- Strengthens the root of a swing-out support leg, on its upper or lower face.
- The leg is a 60 × 60 × 6 mm S355 tube. Datum: its 30 mm pivot pin. A jack 920 mm out pushes up with 5 kN.
- The root turns 90° in a fork with a 76.9 mm gap. The fork's plates reach 72 mm out, but the pivot pin, with 0.05 mm of play, takes the jack's moment before they can.
- A 12 mm lock pin passes through fork and leg 52 mm from the pivot. The fork has one such hole for each end position. The pin must not drop through a hole until the leg stands there.
- Nearest obstacles: a stop's corner 56.6 mm from the pivot, and a rail's face at 58 mm.
- Outdoors. 600 a year.

The pin holes are the weak sections: the bare tube would see about 460 N/mm² at the pivot, past its yield point of 355 N/mm², and about 290 N/mm² at the lock hole. With 7.9 mm S355 plates above and below, these fall to about 100 and 130 N/mm². Tube and two plates measure 75.9 mm, which leaves 1 mm of play in the fork.

Each plate is 56 mm wide. It tapers from 300 mm out and ends at 420 mm, 28 mm wide, so the stiffness fades gradually. Beyond it the tube alone carries 5 kN × 500 mm, or 134 N/mm².

Round the pivot the plate widens to a disc of 54 mm radius. It passes the stop's corner by 2.6 mm and covers most of any lock hole the leg isn't standing at, so the pin can't drop early.

The outline is laser-cut. The pin holes are drilled through tube and plates after welding, so they line up.

The model, in build123d:

```python
"""Leg doubler. Above and below the tube's root: they carry the jack's moment into the pin. The round root shuts the lock holes, so that the lock pin drops only through the leg."""

import math
from build123d import *

T8 = 7.94
T10 = 9.53
T13 = 12.7
LUG_IN = 35
TILLER_BLOCK = (70, 60, 60)
LEG_TUBE = (60, 60, 6)
LEG_LOCK = 52
LEG_DOUBLER = (56, 300, 420, 54)
LEG_GAP = LEG_TUBE[1] + 2 * T8 + 1
LOCK_PIN = (12, 120)
OUTER = (140, 180, 6)
MIDDLE = (110, 150, 6)
INNER = (80, 120, 6)
FORK_IN = 41  # half the gap of other forks on the machine, not of the leg's
CHEEK_IN = 132
CHEEK_OUT = CHEEK_IN + T13
PINS = {"boom": (40, OUTER[0] + 2 * T13), "lift": (30, OUTER[0] + 2 * T13), "foot": (30, 2 * (LUG_IN + T13)), "short": (30, 2 * (FORK_IN + T13)), "tilt": (30, 2 * CHEEK_OUT),
        "stage": (25, OUTER[0] + 2 * T13), "hanger": (25, MIDDLE[0] + 2 * T10), "head": (25, INNER[0] + 2 * T13),
        "roller": (20, OUTER[0] + 2 * T10), "inner roller": (20, MIDDLE[0] + 2 * T10), "tiller": (20, TILLER_BLOCK[1] + 2 * T8), "leg": (30, T10 + LEG_GAP + T13)}


def at(point, way=(0, 0, 1), across=None):
    """A place whose z points along way."""
    return Location(Plane(origin=point, z_dir=way, x_dir=across))


def outline(corners, plane=Plane.XY):
    """A polygon; a third number rounds that corner."""
    with BuildSketch() as sketch:
        points = [c[:2] for c in corners]
        turning = sum(a[0] * b[1] - a[1] * b[0] for a, b in zip(points, points[1:] + points[:1]))
        Polygon(*(points if turning > 0 else points[::-1]), align=None)
        for x, y, r in [c for c in corners if len(c) > 2 and c[2]]:
            fillet(sketch.vertices().sort_by_distance((x, y, 0))[0], r)
    return plane * sketch.sketch


def holes(d, points, plane=Plane.XY, depth=None):
    with Locations(*[plane.location * Pos(*p) for p in points]):
        Hole(d / 2, depth)


def barrel(d, start, end, mode=Mode.ADD):
    with Locations(at(start, Vector(end) - Vector(start))):
        Cylinder(d / 2, math.dist(start, end), align=(Align.CENTER, Align.CENTER, Align.MIN), mode=mode)


width, taper, end, root = LEG_DOUBLER
half = [(0, width / 2, 0), (taper, width / 2, 60), (end, width / 4, 5)]
with BuildPart() as p:
    extrude(outline(half + [(x, -y, r) for x, y, r in half[::-1]]), amount=T8)
    barrel(2 * root, (0, 0, 0), (0, 0, T8))
    holes(PINS["leg"][0], [(0, 0)])
    holes(LOCK_PIN[0] + 0.5, [(LEG_LOCK, 0)])

result = p.part
```
